A cabinet door may open only while an interlock bar is lifted, and the bar must then stay up until the door shuts again. This part does the holding. Datum: the switch's axis, which runs from front to rear, at the front face of the cabinet's frame; x to the right, y to the rear, z up.

- The bar is 25 wide, centred on x = 0, from y = 138 to 146. Its lower end is at z = -270 when down and -250 when lifted.
- With the door shut, its catch reaches back to y = 153 at z = -258 to -255, across x = ±22, and holds the part behind the bar.
- When the catch leaves, the part must move under the bar by itself.
- It can be spot-welded to the underside of a steel floor at z = -205, right of x = 100.
- Indoors, no upkeep, a few hundred door openings in its life.
- 900 a year.

A separate lever would need a pivot and a spring. One strip can be all three, so I laser-cut it from 0.8 mm stainless spring steel and bend it.

A 25 mm tab welds under the floor. From it a plate, 40 wide, hangs down to a leaf 30 high and 100 long, which reaches across to the bar. The leaf ends in a hook, 13 deep, whose top is at z = -252, just under the lifted bar.

With the door shut, the leaf leans 6 degrees and rests behind the bar. I form it 9 degrees further than it sits. When the catch leaves, the tip moves about 100 x tan 9° = 16 mm forward, and the hook then covers the bar's full 8 mm thickness.

Held back, the leaf gives 1.4 mm at its tip for each newton, and the plate's twist adds about as much again. So the leaf pushes with about 6 N and bends with some 190 MPa, which hardened 301 takes easily. Mild steel sheet can yield from 140 MPa, and could stay bent the first time.

CAD program (build123d, mm):

```python
"""Door feeler. The door's catch holds this leaf back. As the door opens, its hook springs under the lifted bar, which then keeps the switch at earthed."""

from math import radians, tan
from build123d import *

SWITCH_Z = 1330
CHAMBER_Z = 1125
INTERLOCK_Y = 138
CATCH_Z = -255
CATCH_NOSE = INTERLOCK_Y + 15
FEELER_L = 100
FEELER_LEG = 40
FEELER_LEAN = 6
FEELER_ZS = (CATCH_Z - 27, CATCH_Z + 3)
CLIP_T = 0.8


def outline(points):
    area = sum(a[0] * b[1] - a[1] * b[0] for a, b in zip(points, [*points[1:], points[0]]))
    with BuildSketch() as sketch:
        Polygon(*(points if area > 0 else points[::-1]), align=None)
    return sketch.sketch


def folded(points, thickness, radius=None):
    """Section of bent sheet. The points run along one face, with the metal on their left (on their right if the thickness is negative)."""
    radius = radius or abs(thickness)
    face = [Vector(p) for p in points]
    ways = [(b - a).normalized() for a, b in zip(face, face[1:])]
    lefts = [Vector(-w.Y, w.X) for w in (ways[0], *ways, ways[-1])]
    back = [p + (a + b) * (thickness / (1 + a.dot(b))) for p, a, b in zip(face, lefts, lefts[1:])]
    inside, outside = [], []
    for p, q, a, b in zip(face[1:], back[1:], ways, ways[1:]):
        hollow = a.cross(b).Z * thickness < 0
        inside.append(p if hollow else q)
        outside.append(q if hollow else p)
    sharp = outline([(p.X, p.Y) for p in face + back[::-1]])
    with BuildSketch() as sketch:
        add(sharp)
        for bends, size in ((inside, radius), (outside, radius + abs(thickness))):
            fillet([v for v in sketch.vertices() if any((Vector(v) - p).length < 1e-4 for p in bends)], size)
    return sketch.sketch


def prism(sketch, axis, start, end, mode=Mode.ADD):
    """Extrudes a sketch along X (drawn in y, z), Y (drawn in x, z) or Z (drawn in x, y)."""
    low, high = sorted((start, end))
    plane = {"X": Plane.YZ.offset(low), "Y": Plane.XZ.offset(-high), "Z": Plane.XY.offset(low)}[axis]
    extrude(plane.location * sketch, high - low, dir=plane.z_dir, mode=mode)


front, top = CATCH_NOSE - 0.4, CHAMBER_Z - SWITCH_Z
rear = front + FEELER_L * tan(radians(FEELER_LEAN))
with BuildPart() as part:
    prism(folded([(0, front + 13), (0, front), (FEELER_L, rear), (FEELER_L + 5 + FEELER_LEG, rear)], CLIP_T, 4), "Z", *FEELER_ZS)
    prism(folded([(rear - 25, top), (rear + CLIP_T, top), (rear + CLIP_T, FEELER_ZS[0])], -CLIP_T, 4), "X", FEELER_L + 5, FEELER_L + 5 + FEELER_LEG)

result = part.part
```
